- Stops a quadcopter's battery from sliding on the metal plate it is strapped under, and keeps its foil off the metal.
- The plate's flat underside is unbroken for 14.5 mm fore and aft of its centre, and at least 18 mm wide there. Windows begin beyond that.
- The pack is up to 29 mm wide and 75 g. A 10 mm strap pulls it up against the plate at the centre.
- In hard flying the pack pulls with 2.3 N in any direction.
- It is used outdoors in sun and dust, and packs are changed many times a day.
- 3,000 a year.

Grip and a soft face are all that's needed, so this is a flat piece of EPDM sheet, which stands sun and weather. It is die-cut and glued on.

It measures 17 x 26 mm, so it lies wholly on the unbroken part of the plate and its glue has metal behind it everywhere. That leaves 1.5 mm to the windows at each end.

With rubber friction of about 0.7, a strap pull of 2.3 / 0.7 ≈ 3.3 N holds the pack against a straight sideways pull. The worst pull slants away from the plate and also takes load off the pad, which calls for 2.3 x √(1 + 1/0.7²) ≈ 4.0 N. A hand-tightened strap gives more. The pad is 1 mm thick, which holds the pack clear of the plate's edges. Corners have a 2 mm radius, so they don't catch and peel when a pack is pushed in.

The part in FreeCAD (millimetres):

```python
"""Battery pad."""

import FreeCAD as App
import Part
from FreeCAD import Vector

PAD_T = 1.0
BATTERY_PAD = (17.0, 26.0, 2.0)


def rubber_pad(width, length, radius):
    pad = Part.makeBox(width, length, PAD_T, Vector(-width / 2, -length / 2, 0))
    corners = [
        e for e in pad.Edges
        if e.BoundBox.ZLength > PAD_T / 2
    ]
    return pad.makeFillet(radius, corners)


def make_battery_pad():
    return rubber_pad(*BATTERY_PAD)


result = make_battery_pad()
Part.show(result)
```
